The click of a four-way selector switch comes from this piece, which must hold a ten-pointed star at every 36° and pull it home against about 1.7 mN·m of drag, with a turning peak of no more than 12 mN·m. From the star's axis, the flanks of each notch would meet at 2.35 mm radius and the rounded crests reach 3.04 mm, with flanks 32° from the tangent at the notch; the square room round it is 4.18 mm to each side, and between its floor and ceiling are 1.1 mm. Two fixed round posts of 0.75 mm radius stand 3.0 mm to each side and 3.13 mm above the axis; side forces on the star must cancel, because its shaft carries a seal. The switch works from -20 to 60 °C, and 300,000 are built yearly.

Side forces cancel if two equal noses press from opposite sides, and with ten points they always find opposite notches. One U of 301 stainless strip does this, formed on a multi-slide from 1 x 0.2 mm stock. Its 1 mm width leaves 0.05 mm above and below.

The back runs along the top of the room. The corners have a 0.8 mm inner radius, four thicknesses, and turn on the posts with 0.05 mm of play, so the back can bow and share the bending.

Each nose has a 1.0 mm outer radius and rests on both flanks of its notch. A step lifts it by 0.5 mm. The legs are bent 7° further than they sit, which gives an estimated 0.75 N at rest and 1.6 N on the crest. The stress there is 1.6 N x 4.0 mm / (1 x 0.2²/6 mm³) = 960 MPa, so the strip must be hard rolled. The tails turn outwards, so no cut end touches the star.

The model, in CadQuery:

```python
"""Detent spring, drawn on the star's axis: Y is up, and the room's floor is at Z = 1.9."""

from math import cos, radians, sin, tan
import cadquery as cq

side = 10
base_depth = 1.1
wall = 0.8
draft_angle = 0.5
room_side = side - 2 * wall
room_depth = 2.7
back_z = -wall
seam_z = back_z + base_depth
weld_h = 0.8
scarf = 0.1
pilot_h = 0.4
trap_h = 0.3
band_z = seam_z + trap_h + scarf + weld_h
spigot_z = band_z + pilot_h
step = 36
star_r = 3.1
star_flank = 32
spring_t = 0.2
spring_w = 1
spring_bend_r = 0.8
spring_play = 0.05
nose_flank, nose_l, tail_l = 45, 1.55, 1.3
star_root_r = star_r * cos(radians(step / 2 + star_flank)) / cos(radians(star_flank))
spring_z = spigot_z + spring_play


def polar(r, angle):
    return r * cos(radians(angle)), r * sin(radians(angle))


def spring_path():
    """Middle line of the detent spring as it sits, from one tail over the back to the other."""
    r = spring_bend_r + spring_t / 2
    nose_x = star_root_r + (r + spring_t / 2) / cos(radians(star_flank)) - r / cos(radians(nose_flank))
    (tail_x, tail_y), (kink_x, kink_y) = polar(tail_l, nose_flank - 90), polar(nose_l, 90 - nose_flank)
    right = [(nose_x + tail_x, tail_y), (nose_x, 0), (nose_x + kink_x, kink_y),
             (room_side / 2, room_side / 2 - room_depth * tan(radians(draft_angle)) - spring_play - spring_t / 2)]
    return right + [(-x, y) for x, y in reversed(right)]


points = [cq.Vector(x, y, spring_z + spring_w / 2) for x, y in spring_path()]
path = cq.Wire.makePolygon(points).fillet(spring_bend_r + spring_t / 2)

spring = (
    cq.Workplane(cq.Plane(origin=points[0], xDir=(0, 0, 1), normal=points[1] - points[0]))
    .rect(spring_w, spring_t)
    .sweep(path)
)

result = spring
```
